An angle sensor on a knee brace reads a small magnet in the end of a hardened steel shaft, and this part holds the magnet there. Measured from the shaft's end face, the pocket is 6 mm in diameter and 3 mm deep with a flat floor; the magnet is a disc 4 mm across and 2 mm thick, magnetised across its diameter, and must lie on the axis and flush with the end face. The sensor's board starts 0.8 mm beyond that face and its chip needs at least 20 mT, nothing touches the magnet in use, and 20 are needed a year.

Steel close round the magnet would lead its field from pole to pole and starve the chip. The holder must therefore be non-magnetic and keep the poles away from the shaft. Brass C360 does that and turns cleanly.

The cup is 5.95 mm outside and 4.05 mm inside, which puts 0.95 mm of brass all round the magnet. Both fits have 0.05 mm of play on the diameter, room for a film of glue while the magnet stays centred.

At 3 mm long it fills the pocket. Its bore is 2 mm deep, so the magnet ends flush with the shaft, and the 1 mm floor parts it from the steel below. A 0.3 mm chamfer at the mouth guides the magnet in. One chucking does it all: turn, drill flat, part off.

The part in build123d (millimetres):

```python
"""Magnet cup. Its closed end is at z = 0, on the pocket's floor; its mouth, at z = 3, is flush with the shaft's end face."""

from build123d import *

MAGNET_D = 4
MAGNET_L = 2
CUP_D, CUP_L, GLUE_PLAY = 6, 3, 0.05  # a brass cup keeps the magnet's poles off the steel
LEAD_IN = 0.3


def turned(profile):
    """A solid of revolution about z from (diameter, z) corners."""
    with BuildPart() as part:
        with BuildSketch(Plane.XZ):
            with BuildLine():
                Polyline([(d / 2, z) for d, z in profile], close=True)
            make_face()
        revolve(axis=Axis.Z)
    return part.part


d, bore, c = CUP_D - GLUE_PLAY, MAGNET_D + GLUE_PLAY, LEAD_IN

result = turned([(0, 0), (d, 0), (d, CUP_L), (bore + 2 * c, CUP_L), (bore, CUP_L - c), (bore, CUP_L - MAGNET_L), (0, CUP_L - MAGNET_L)])
```
